Each of a quadcopter's four motors sits on an arm like this, and a single shape must serve all corners, turned round or over. From the craft's middle, the motor axis is at x 87, y 72 mm. The root is held between two flat plates 6 mm apart by M3 screws at (13, 26) and (0, 19.5); the second screw also holds the mirrored neighbour's root, in the same 6 mm. Space ahead of y 15.5 is taken; so are two 6 mm circles about (±15.25, 15.25), where washers and screw heads hang from the upper plate. The motor has four M3 holes on a 16 mm circle, other makes up to 19 mm, and a turning screw head, 4.7 mm across, that hangs 0.5 mm below its seat. It pulls up with 16 N. Make 8,000 a year; the shop stocks no carbon laminate.

Two roots must share 6 mm of height at one screw, so each is halved to 3 mm there and laps the other. The step follows the neighbour's edge with 0.25 mm of play along y, which is 0.21 mm square to the edge, and the same piece turned over fits it.

Phenolic laminate is in stock and light, and 6 mm sheet fills the gap between the plates without packing. It is milled to outline, with the step cut from one face.

The moment at the outer screw is 16 N × 87 mm = 1.4 N·m. About 11 mm of width remains beside the hole, which gives 22 MPa. The tongue sees about 25 MPa if the screws alone hold it, against roughly 100 MPa for the material. From root to motor the shank narrows from 11 to 9 mm as the moment falls.

Four slots take motor circles from 16 to 19 mm, and an 8 mm hole clears the turning screw head. A hard hit on the tip will still break the arm.

CAD program (build123d, mm):

```python
"""Arm. The rear left arm; the other three are the same piece, turned round or over."""

import math
from build123d import *

MOTOR_X, MOTOR_Y = 87, 72
ARM_T = 6
POST_X, POST_Y = 13, 26
LAP_Y = 19.5
ARM_ANGLE = math.degrees(math.atan2(MOTOR_Y - POST_Y, MOTOR_X - POST_X))
M3_CLEAR = 3.2
ROUTED_R = 1.2
ROUTED_PLAY = 0.25
ARM_ROOT = [(10, 32), (0, 25), (-11.5, 17.2), (-8.5, 15.6), (8.5, 15.6), (11.5, 17.2), (19.7, 21.4)]
ARM_HALF = [(-66, 5.5, 40), (-14, 4.5, 14), (-7, 11.8, 2.5), (0, 9.3, 11), (8, 11.8, 2.5), (12, 5.8), (17.5, 5.8), (20.8, 0)]
MOTOR_PCD, MOTOR_PCD_MAX = 16, 19  # motor seat standard, M3 on 16 to 19
RELIEF_D, KEYHOLE_W, KEYHOLE_L = 8, 2.2, 7.5
TIP_HEX_AT, TIP_HEX_R, TIP_BEVEL = 14.4, 3.7, 0.9


def outline(corners, radius=0.0):
    """A face in XY through the corners, each rounded by its own radius or the general one."""
    if sum(a[0] * b[1] - a[1] * b[0] for a, b in zip(corners, [*corners[1:], corners[0]])) < 0:
        corners = corners[::-1]
    points, bends = [Vector(c[0], c[1]) for c in corners], []
    for k, corner in enumerate(corners):
        here, r = points[k], corner[2] if len(corner) > 2 else radius
        back, on = (points[k - 1] - here).normalized(), (points[(k + 1) % len(points)] - here).normalized()
        half = math.radians(back.get_angle(on)) / 2
        run = r / math.tan(half)
        bends.append((here + back * run, here + (back + on).normalized() * (r / math.sin(half) - r), here + on * run) if run > 1e-3 else (here,))
    edges = []
    for bend, following in zip(bends, bends[1:] + bends[:1]):
        if len(bend) == 3:
            edges.append(Edge.make_three_point_arc(*bend))
        edges.append(Edge.make_line(bend[-1], following[0]))
    return Face(Wire(edges))


def hexagon(x, y, r, turn=0):
    return [(x + r * math.cos(math.radians(turn + 60 * k)), y + r * math.sin(math.radians(turn + 60 * k))) for k in range(6)]


def level(corners, z, radius=0.0):
    return Plane.XY.offset(z) * outline(corners, radius)


def on_arm(u, v, *rest):
    """A point given about the rear left motor, in frame coordinates."""
    c, s = math.cos(math.radians(ARM_ANGLE)), math.sin(math.radians(ARM_ANGLE))
    return (MOTOR_X + u * c - v * s, MOTOR_Y + u * s + v * c, *rest)


def lap():
    """The step at an arm's root: it takes the other arm of the pair, turned over."""
    (ax, ay), (bx, by) = ARM_ROOT[1], ARM_ROOT[2]
    slope = (ay - by) / (ax - bx)
    return [(x, ay + ROUTED_PLAY - slope * x) for x in (-16, 16)] + [(16, 10), (-16, 10)]


shank = [on_arm(u, -v, *r) for u, v, *r in ARM_HALF] + [on_arm(*c) for c in reversed(ARM_HALF[:-1])]
motor = Plane(on_arm(0, 0, 0)).rotated((0, 0, ARM_ANGLE))
with BuildPart() as arm:
    extrude(outline(ARM_ROOT + shank, ROUTED_R), ARM_T)
    extrude(level(lap(), ARM_T / 2), ARM_T, mode=Mode.SUBTRACT)
    with Locations((POST_X, POST_Y, ARM_T), (0, LAP_Y, ARM_T)):
        Hole(M3_CLEAR / 2)
    with BuildSketch(motor):
        Circle(RELIEF_D / 2)
        SlotCenterPoint((-KEYHOLE_L / 2, 0), (-KEYHOLE_L + KEYHOLE_W / 2, 0), KEYHOLE_W)
        with PolarLocations((MOTOR_PCD + MOTOR_PCD_MAX) / 4, 4, 45):
            SlotCenterToCenter((MOTOR_PCD_MAX - MOTOR_PCD) / 2, M3_CLEAR)
    extrude(amount=ARM_T, mode=Mode.SUBTRACT)
    extrude(motor * outline(hexagon(TIP_HEX_AT, 0, TIP_HEX_R), ROUTED_R), ARM_T, mode=Mode.SUBTRACT)
    rims = [e for e in arm.edges(Select.LAST) if e.bounding_box().size.Z < 0.01]
    chamfer(rims, TIP_BEVEL)

result = arm.part
```
